- Closes the top of a floor robot's exhaust duct for good; air must not leak into the electronics beside it.
- Datum: robot's centre on the floor, z up.
- Duct: ABS, rim at z 65.6, wall 1.5, inner corners of radius 0.75. Outer outline (x, y): (−49, 57), (−30, 57), (−11.5, 75.5), (64, 75.5), (64, 126.7), (83.3, 120.7), (88.2, 130.6), (48.6, 149.9), (43.8, 140), (40, 132), (40, 99.5), (−24, 99.5), (−49, 74.5).
- Robot's cover above: underside z 67.5.
- Pressure: 2,700 Pa if the outlet is blocked; the widest straight run is 24 across.
- 50,000 a year.

Only 1.9 is free above the rim, so the lid is a flat plate, 1.5 thick, which leaves 0.4 under the cover. That is plenty for the air: over a run 24 wide, 0.0027 N/mm² bends it with 0.0027 x 24² / 8 = 0.19 N mm per mm, or 0.5 MPa.

It is ABS like the duct, so the two are welded by ultrasound, which seals the whole rim without a gasket or screws. If plate and rim met flat on flat, there would be no ridge to melt first, and the weld would be patchy and leak. So the plate's underside has a pointed ridge, 0.6 wide at its root, 0.08 at its tip and 0.4 high, all the way round, 0.75 in from the edge, which is the middle of the duct's wall. The ridge melts to a film of (0.6 + 0.08) / 2 x 0.4 / 1.5 = 0.09, so 0.3 still stays free under the cover.

A tongue 1.0 wide and 1.2 deep runs round inside the duct's wall with 0.15 of play. It locates the lid for welding and keeps the long, angled outline from shifting. Its corners are rounded by 0.75 to match the duct's. The plate's outer edge follows the duct's outline exactly, so nothing sticks out beside it.

The part in build123d (millimetres):

```python
"""Exhaust lid."""

from build123d import *

DRAFT = 1.0
FAN_AT = (-60.0, 27.0)
FAN_OUTLET = (12.0, 29.0, 30.0)
EXHAUST_Z = (50.0, 65.6)
EXHAUST_WALL = 1.5
EXHAUST_MOUTH, EXHAUST_LANE, EXHAUST_TURN = (-49.0, -30.0, FAN_AT[1] + FAN_OUTLET[2], 74.5), (75.5, 99.5), (40.0, 64.0)
VENT_ANGLE = 64.0
VENT_R = (145.0, 156.0)
VENT_W = 44.0
DIRECTOR = (0.6, 0.4)  # width and height of the ridge that melts in the ultrasonic weld


def moved(spots, x, y, angle=0.0):
    return [tuple((Pos(x, y) * Rot(0, 0, angle) * Pos(*spot)).position)[:2] for spot in spots]


def shape(points, r=0.0):
    with BuildSketch() as sketch:
        area = sum(a[0] * b[1] - a[1] * b[0] for a, b in zip(points, [*points[1:], points[0]]))
        Polygon(*(points if area > 0 else points[::-1]), align=None)
        if r:
            fillet(sketch.vertices(), r)
    return sketch.face()


def prisms(outlines, z0, z1, draft=DRAFT, on=Plane.XY):
    """Outlines drawn at z0 and extruded to z1, narrowing by the draft."""
    solids = []
    for face in outlines if isinstance(outlines, list) else [outlines]:
        face, way = face if face.normal_at().Z > 0 else -face, Vector(0, 0, abs(z1 - z0))
        solid = Solid.extrude_taper(face, way, draft) if draft else Solid.extrude(face, way)
        solids.append(on.location * Pos(0, 0, z0) * (solid if z1 > z0 else solid.mirror(Plane.XY)))
    return solids


def rise(outlines, z0, z1, mode=Mode.ADD, draft=DRAFT, on=Plane.XY):
    """An extrusion with draft, in the piece that is being built."""
    add(prisms(outlines, z0, z1, draft, on), mode=mode)


def flat(outlines, z0, z1, mode=Mode.ADD, on=Plane.XY):
    """An extrusion without draft."""
    rise(outlines, z0, z1, mode, 0, on)


def exhaust_plan(inset):
    """The duct's outer outline, moved inwards by the inset."""
    (x0, x1, y0, y1), (near, far), (front, back) = EXHAUST_MOUTH, EXHAUST_LANE, EXHAUST_TURN
    vent = moved([(VENT_R[0], -VENT_W / 2), (VENT_R[1], -VENT_W / 2), (VENT_R[1], VENT_W / 2), (VENT_R[0], VENT_W / 2)], 0, 0, VENT_ANGLE)
    outline = shape([(x0, y0), (x1, y0), (x1 + near - y0, near), (back, near), (back, vent[0][1] + 6), *vent, (front, vent[3][1] - 8), (front, far), (x0 + far - y1, far), (x0, y1)])
    return Face(outline.outer_wire().offset_2d(-inset, Kind.INTERSECTION)) if inset else outline


with BuildPart() as lid:
    flat(exhaust_plan(0), EXHAUST_Z[1], EXHAUST_Z[1] + EXHAUST_WALL)
    tongue = exhaust_plan(EXHAUST_WALL + 0.15)
    flat(tongue.fillet_2d(EXHAUST_WALL / 2, tongue.vertices()) - exhaust_plan(EXHAUST_WALL + 1.15), EXHAUST_Z[1] - 1.2, EXHAUST_Z[1])
    # Ridge over the middle of the duct's wall; its sides lean by 33 degrees to a tip 0.08 wide
    middle, tip, lean = EXHAUST_WALL / 2, EXHAUST_Z[1] - DIRECTOR[1], 33
    add(prisms(exhaust_plan(middle - DIRECTOR[0] / 2), EXHAUST_Z[1], tip, lean)[0] - prisms(exhaust_plan(middle + 0.04), tip, EXHAUST_Z[1], lean)[0])

result = lid.part
```
